Each rubber track of a stair carrier has AT10 teeth inside, is 75 mm wide, and is driven by a toothed wheel with 50 grooves and 76 mm of width. The wheel sits on a 38 mm shaft with two opposite keys of 10 x 8 x 70 mm, which stand 3 mm out of the shaft, and passes up to 500 N m in both directions. On each face a guide ring, 166 mm outside and 122 mm inside, is held by five M4 screws on a 136 mm circle; 600 driven wheels are made a year, and the idlers, another 600, run on the same belt, in the wet.

Driven wheels and idlers together make 1,200 a year with one cross-section, enough to repay an extrusion die. A length of spoked 6061-T6 profile is turned to 157.3 mm, bored and hobbed with 50 AT10 grooves. The alloy doesn't rust in the wet.

Five spokes, 7 mm thick, join a 64 mm hub to the rim. At 500 N m each bends with about 37 N m at its root, which is 60 MPa over the full width. The guide rings' screws go into bosses at the spokes' outer ends, tapped 13 mm deep from both faces.

Two broached keyways share the torque: 13.2 kN on each key, over 60 × 3 mm, is 73 MPa, or about 97 if they share unevenly. A single key would bring 146 MPa in aluminium, under a load that reverses. Over each keyway 9.7 mm of hub remains.

The part in build123d (millimetres):

```python
"""Sprocket."""

import math
from build123d import *

WHEEL_TEETH = 50
WHEEL_W, WHEEL_D, WHEEL_GROOVE = 76, 157.3, [(3.9, 0), (2.7, 2.8)]
SPOKES, SPOKE_W, RIM_R, HUB_R, SCREW_R, SCREW_BOSS_R = 5, 7, 70, 32, 68, 6.5
FLANGE_SCREW_DEEP = 13
SPROCKET_BORE = 38
LEAD_IN = 0.6
SPROCKET_KEY = (10, 8, 70)
KEY_SEAT = {10: (5, 3.3), 8: (4, 3.3), 5: (3, 2.3)}  # depth in the shaft and in the hub


def outline(corners):
    """A face through corners (x, y), or (x, y, radius) where they are rounded."""
    with BuildSketch() as sketch:
        Polygon(*[c[:2] for c in corners], align=None)
        for x, y, radius in (c for c in corners if len(c) == 3):
            fillet(sketch.vertices().sort_by_distance((x, y, 0))[0], radius)
    return sketch.sketch


def stepped(steps, edge=1):
    """A contour (diameter, z) from z = 0 through steps (diameter, end), chamfered at both ends; a negative edge suits a bore."""
    points, z = [], 0
    for d, end in steps:
        points, z = points + [(d, z), (d, end)], end
    (first, _), (last, _) = points[0], points[-1]
    return [(first - 2 * edge, 0), (first, abs(edge)), *points[1:-1], (last, z - abs(edge)), (last - 2 * edge, z)]


def half_section(outside, bore=None):
    """Half the section, in XZ, of a round piece with those contours (diameter, z)."""
    inside = bore or [(0, outside[0][1]), (0, outside[-1][1])]
    return Plane.XZ * outline([(d / 2, z) for d, z in outside + inside[::-1]])


def keyed_bore(d, key):
    with BuildSketch() as sketch:
        Circle(d / 2)
        Rectangle(d / 2 + KEY_SEAT[key[0]][1], key[0], align=(Align.MIN, Align.CENTER))
    return sketch.sketch


def polar(r, degrees):
    return r * math.cos(math.radians(degrees)), r * math.sin(math.radians(degrees))


FLANGE_SCREWS = [polar(SCREW_R, 360 * k / SPOKES) for k in range(SPOKES)]


def spoked_section(d):
    with BuildSketch() as room:  # between the spokes
        Circle(RIM_R)
        Circle(HUB_R, mode=Mode.SUBTRACT)
        with PolarLocations(0, SPOKES):
            Rectangle(RIM_R + 1, SPOKE_W, align=(Align.MIN, Align.CENTER), mode=Mode.SUBTRACT)
        with Locations(*FLANGE_SCREWS):
            Circle(SCREW_BOSS_R, mode=Mode.SUBTRACT)
        fillet(room.vertices(), 3)
    with BuildSketch() as section:
        Circle(d / 2)
        add(room.sketch, mode=Mode.SUBTRACT)
    return section.sketch


def pulley_section():
    (mouth, _), (floor, depth) = WHEEL_GROOVE
    r = WHEEL_D / 2
    with BuildSketch() as section:
        add(spoked_section(WHEEL_D))
        with PolarLocations(0, WHEEL_TEETH):
            Polygon((r, -mouth), (r, mouth), (r - depth, floor), (r - depth, -floor), align=None, mode=Mode.SUBTRACT)
    return section.sketch


def wheel(bore):
    with BuildPart() as piece:
        extrude(pulley_section(), WHEEL_W)
        revolve(half_section(bore), Axis.Z, mode=Mode.SUBTRACT)
        for face in (Plane.XY.offset(WHEEL_W), Plane((0, 0, 0), x_dir=(1, 0, 0), z_dir=(0, 0, -1))):
            with Locations(face):
                with Locations(*FLANGE_SCREWS):
                    Hole(4 / 2, FLANGE_SCREW_DEEP)
    return piece.part


SPROCKET_INSIDE, KEY_TURNS = stepped([(SPROCKET_BORE, WHEEL_W)], -LEAD_IN), (0, 180)

with BuildPart() as sprocket:
    add(wheel(SPROCKET_INSIDE))
    for turn in KEY_TURNS:
        extrude(Rot(0, 0, turn) * keyed_bore(SPROCKET_BORE, SPROCKET_KEY), WHEEL_W, mode=Mode.SUBTRACT)

result = sprocket.part
```
